- Shields a cable trunk along a robot's lower arm, and carries a second cable on its outside.
- Datum: on the arm's flat pad, midway between the two lower fixing points. z runs along the arm, y into it.
- Fixing: four spacers, 29 mm high, with M6 screws at x = ±30, z = 0 and 230.
- Under it: a 21 mm trunk along x = 0, clipped at z = -35 and 265, its clips 25 mm high.
- Beside it: ribs along the arm's edges, 19 mm high, inner edges at about x = -47 and +43.
- Outside: a 17 mm weld lead along x = -6, in P-clips at z = -30 and 260, with M5 screws at x = 11.5.
- Knocks, spatter, and the cables' pull as the arm swings.
- 200 a year.

The ribs already guard the trunk from both sides, so only a roof is missing. A flat plate does it, with no bends: DC01 steel, 3.04 mm thick, laser cut and painted black. Steel stands up to spatter.

It is 106 mm wide, from x = -51 to +55, so it covers the floor of the channel between the ribs. Along the arm it is 364 mm long, from z = -70 to +294, and covers both trunk clips. On the 29 mm spacers it clears the clips by 4 mm and the ribs by 10 mm. The corners have a 10 mm radius, so a passing cable doesn't catch.

Four 6.6 mm holes take the M6 screws. Two M5 threads, cut straight into the sheet, hold the weld lead's clips. They have nearly four turns, enough for a clip.

The part in build123d (millimetres):

```python
"""Arm guard. The axes point as in the brief, but the origin is on the arm's lower joint: the brief's datum lies at x = -46, y = -167, z = 190."""

import math
from typing import NamedTuple
from build123d import *

X, Y, Z = Vector(1, 0, 0), Vector(0, 1, 0), Vector(0, 0, 1)
CUT = Mode.SUBTRACT
PITCH = {3: 0.5, 4: 0.7, 5: 0.8, 6: 1, 8: 1.25, 10: 1.5, 12: 1.75, 16: 2}
CLEARANCE = {3: 3.4, 4: 4.5, 5: 5.5, 6: 6.6, 8: 9, 10: 11, 12: 13.5, 16: 18}
HEAD = {3: 5.5, 4: 7, 5: 8.5, 6: 10, 8: 13, 10: 16, 12: 18, 16: 24}


def seat(origin, z, x=None):
    """A place whose z points along z."""
    return Plane(origin, x_dir=x or (Y if abs(Vector(z).X) > 0.9 else X), z_dir=z).location


def grid(xs, ys):
    return [(x, y) for x in xs for y in ys]


class Screws(NamedTuple):
    """A set of screws. Their heads bear on z = 0 of place, and they pass through grip before their thread begins."""
    place: Location
    spots: list
    d: int
    length: int
    grip: float
    kind: str = "Screw"

    def on(self, frame):
        return self._replace(place=frame * self.place)

    @property
    def depth(self):
        return math.ceil(self.length - self.grip + 3.5 * PITCH[self.d])

    @property
    def counterbore(self):
        """Its diameter and its floor, which a captive washer lowers."""
        return (WASHER[self.d][0] + 0.5, -WASHER[self.d][1]) if self.kind == "Washer screw" else (HEAD[self.d] + 1.5, 0)


class Clip(NamedTuple):
    """A cushioned P-clip on z = 0 of place: the cable runs along x, the tab points along y."""
    d: int
    place: Location
    length: int = 10

    @property
    def screw(self):
        return Screws(self.place * Pos(0, 0, CLIP_BAND), [(0, self.d / 2 + 9)], 5, self.length, CLIP_BAND, "Button screw")


T3 = 3.04
CLIP_BAND = 2
WASHER = {8: (15, 1.6), 10: (20, 2), 12: (24, 2.5), 16: (30, 3)}
SPACER = (12, 29)
ARM_PAD_Y = -167
ARM_MID, ARM_GUARD_X, ARM_GUARD_Z = -46, (-97, 9), (120, 484)
ARM_GUARD_Y = ARM_PAD_Y - SPACER[1] - T3
ARM_GUARD_SCREWS = Screws(seat((ARM_MID, ARM_GUARD_Y, 0), -Y), grid((-30, 30), (190, 420)), 6, 40, SPACER[1] + T3, "Button screw")
LEAD_D = 17
ARM_GUARD_CLIPS = {name: Clip(LEAD_D, seat((ARM_MID - 6, ARM_GUARD_Y, z), -Y, -Z), 8) for name, z in (("plate low", 160), ("plate high", 450))}


def outline(corners):
    """A face through corners (x, y), or (x, y, radius) where one is rounded."""
    points, turns = [Vector(c[0], c[1]) for c in corners], []
    for k, corner in enumerate(corners):
        here = points[k]
        if len(corner) < 3 or not corner[2]:
            turns.append((here,))
            continue
        a, b = (points[k - 1] - here).normalized(), (points[(k + 1) % len(points)] - here).normalized()
        half = math.acos(a.dot(b)) / 2
        leg = corner[2] / math.tan(half)
        turns.append((here + a * leg, here + (a + b).normalized() * corner[2] * (1 / math.sin(half) - 1), here + b * leg))
    return closed(turns)


def closed(turns):
    edges = []
    for turn, after in zip(turns, turns[1:] + turns[:1]):
        if len(turn) == 3:
            edges.append(Edge.make_three_point_arc(*turn))
        if (after[0] - turn[-1]).length > 1e-6:
            edges.append(Edge.make_line(turn[-1], after[0]))
    face = Face(Wire(edges))
    return face if face.normal_at().Z > 0 else -face


def oblong(x0, x1, y0, y1, r=0):
    return outline([(x0, y0, r), (x1, y0, r), (x1, y1, r), (x0, y1, r)])


FLAT, SIDE = Location(), seat((0, 0, 0), -Y)


def slab(sketch, z0, z1, place=FLAT, mode=Mode.ADD):
    extrude(place * Pos(0, 0, z0) * sketch, z1 - z0, dir=Plane(place).z_dir, mode=mode)


def side_slab(sketch, y0, y1, mode=Mode.ADD):
    """A sketch in x and z, from y0 to y1."""
    slab(sketch, -y0, -y1, SIDE, mode)


def rods(d, z0, z1, place=FLAT, spots=((0, 0),), mode=Mode.ADD):
    with Locations(*[place * Pos(x, y, (z0 + z1) / 2) for x, y in spots]):
        Cylinder(d / 2, abs(z1 - z0), mode=mode)


def bores(d, z0, z1, place=FLAT, spots=((0, 0),)):
    rods(d, z0, z1, place, spots, CUT)


def clear(screws, sink=0):
    """Clearance holes, counterbored by sink."""
    bores(CLEARANCE[screws.d], -screws.grip, 0, screws.place, screws.spots)
    if sink:
        bores(*screws.counterbore, sink, screws.place, screws.spots)


def tap(screws, depth=None):
    bores(screws.d, -screws.grip - (depth or screws.depth), -screws.grip, screws.place, screws.spots)


with BuildPart() as p:  # roofs the channel between the arm's ribs
    side_slab(oblong(*ARM_GUARD_X, *ARM_GUARD_Z, 10), ARM_GUARD_Y, ARM_GUARD_Y + T3)
    clear(ARM_GUARD_SCREWS)
    for clip in ARM_GUARD_CLIPS.values():
        tap(clip.screw, T3)

result = p.part
```
